As the thumb bends, a link makes its tip follow. It runs between two 2.02 mm studs, 57.44 mm apart, and must push as well as pull: 250 N either way at worst.

The two ends lie in different planes. Measure sideways from the thumb's middle plane and lengthwise from the first stud. At the first stud the arm's face is at 7.0 mm. At the second, the floor of the tip's recess is at 3.3 mm. Each stud leaves 1.7 mm between that face and its head.

On the way, a gearbox reaches out to 6.2 mm, as far as 26.8 mm along with the thumb open and 29.6 mm with it fully bent. From 35 mm on, the thumb's covers leave only 7.0 mm at their widest, and about 5.5 mm over the link's edge on the pad side, where they round in. The beam inside them reaches 2.8 mm.

Most of it sits under a rubber boot and the covers, dry. It swings a million times, through up to 57° on the first stud and 24° on the second, in MoS2 grease. 1,000 a year, so no costly tooling.

The link must pass outside the gearbox and then inside the covers, so it steps inward by 3.7 mm, between 29 and 35 mm along. That step is what loads it: where it begins, the strip lies about 1.9 mm off the line between the studs.

With the thumb fully bent, the gearbox reaches just past the start of the step. The link's inner face is still at 6.6 mm there, so 0.4 mm stays free. At the covers' mouth the link's outer face is at 5.2 mm, 0.3 mm clear of them. A full push bows it outward by nearly as much, and it has 0.1 mm of side play, so it can touch. The covers need a 0.5 mm chamfer inside that edge before they are made.

I use spring-hard 301 strip, 1.5 mm thick, which fits under the heads with 0.1 mm each side. It is 3.6 mm wide at the step and 2.6 mm toward the eyes. Bending there is 250 × 1.9 / 1.35 = 350 MPa, and the direct load adds 46. Pushed, the strip also bows, and I estimate 460 MPa in all. A thin tie would do for pulling, but it would buckle under the push.

At 1,000 a year the blank is laser-cut and formed. The bends have 7.5 mm inner radius, five thicknesses, so the hard strip doesn't crack. The eyes are 3.7 mm across, reamed to 2.05 mm to run on the studs.

CAD program (FreeCAD, mm):

```python
"""Thumb link. A strut as well as a tie: it buckles at 545 N. The peak tip load on the back of the tip gives it 250 N and 460 MPa, and bows it by 0.45.
Z runs from the first stud to the second. X points outward, and X = 0 is the inner face at the first stud, 7.1 from the thumb's middle plane."""

import math
import FreeCAD as App
import Part
from FreeCAD import Vector

BEND_OPEN = 4
THUMB_LENGTH = 61
THUMB_DROP = 6.2
THUMB_TIP_SET = 28
THUMB_ANCHOR, THUMB_CRANK = (-0.8, -4.2), (5, 3.3)  # they give the thumb's tip 27 degrees
LINK_EYE_R = 1.85
LINK_BEND = 5
THUMB_LINK_HOLES = (2.05, 2.05)
THUMB_LINK_T, THUMB_LINK_X, THUMB_LINK_JOG, THUMB_LINK_WIDTHS = 1.5, (7.1, 3.4), (29, 35), (2.6, 3.6)


def profile(corners, y):
    """A polygon face parallel to XZ, at y; a corner (x, z, r) is rounded with r."""
    points = [Vector(c[0], y, c[1]) for c in corners]
    bends = []
    for i, c in enumerate(corners):
        p = points[i]
        if len(c) < 3 or not c[2]:
            bends.append((p,))
            continue
        r = c[2]
        u = (points[i - 1] - p).normalize()
        v = (points[(i + 1) % len(points)] - p).normalize()
        half = u.getAngle(v) / 2
        tangent = r / math.tan(half)
        middle = p + (u + v).normalize() * (r / math.sin(half) - r)
        bends.append((p + u * tangent, middle, p + v * tangent))
    edges = []
    for i, bend in enumerate(bends):
        edges.append(Part.LineSegment(bends[i - 1][-1], bend[0]).toShape())
        if len(bend) == 3:
            edges.append(Part.Arc(*bend).toShape())
    return Part.Face(Part.Wire(edges))


def both_sides(corners):
    """A symmetric outline from its right half."""
    return corners + [(-c[0], *c[1:]) for c in reversed(corners)]


def flexed(point, angle):
    """A point (y, z) turned toward the pads."""
    cos, sin = math.cos(math.radians(angle)), math.sin(math.radians(angle))
    return point[0] * cos + point[1] * sin, point[1] * cos - point[0] * sin


def eye_end(half_width, flare):
    """Where a side leaves the eye: (y, distance from the eye's middle along Z)."""
    a = 1 + flare ** 2
    z = (math.sqrt(a * LINK_EYE_R ** 2 - half_width ** 2) - flare * half_width) / a
    return half_width + flare * z, z


THUMB_PIN = flexed((flexed(THUMB_CRANK, THUMB_TIP_SET)[0] - THUMB_DROP, -flexed(THUMB_CRANK, THUMB_TIP_SET)[1] - THUMB_LENGTH), -BEND_OPEN)
THUMB_LINK_LENGTH = math.dist(THUMB_PIN, THUMB_ANCHOR)
length = THUMB_LINK_LENGTH
jog = THUMB_LINK_JOG
step = THUMB_LINK_X[0] - THUMB_LINK_X[1]
t = THUMB_LINK_T
widths = THUMB_LINK_WIDTHS
holes = THUMB_LINK_HOLES

slope = math.atan2(step, jog[1] - jog[0])
shift, r = t * math.tan(slope / 2), LINK_BEND * t
edge = [(0, -3), (t, -3), (t, jog[0] + shift, r + t), (t - step, jog[1] + shift, r), (t - step, length + 3), (-step, length + 3), (-step, jog[1], r + t), (0, jog[0], r)]

flare = (widths[1] - widths[0]) / 2
y0, z0 = eye_end(widths[0] / 2, flare / jog[0])
y1, z1 = eye_end(widths[0] / 2, flare / (length - jog[1]))
outline = [Vector(-5, y, z) for y, z in both_sides([(y0, z0), (widths[1] / 2, jog[0]), (widths[1] / 2, jog[1]), (y1, length - z1)])]
right = Part.makePolygon(outline[:4])
left = Part.makePolygon(outline[4:])
top = Part.Arc(outline[3], Vector(-5, 0, length + LINK_EYE_R), outline[4]).toShape()
bottom = Part.Arc(outline[7], Vector(-5, 0, -LINK_EYE_R), outline[0]).toShape()

link = Part.Face(Part.Wire(right.Edges + [top] + left.Edges + [bottom])).extrude(Vector(10, 0, 0))
link = link.common(profile(edge, -5).extrude(Vector(0, 10, 0)))
for z, d in zip((0, length), holes):
    link = link.cut(Part.makeCylinder(d / 2, 12, Vector(-6, 0, z), Vector(1, 0, 0)))

result = link.removeSplitter()
Part.show(result)
```
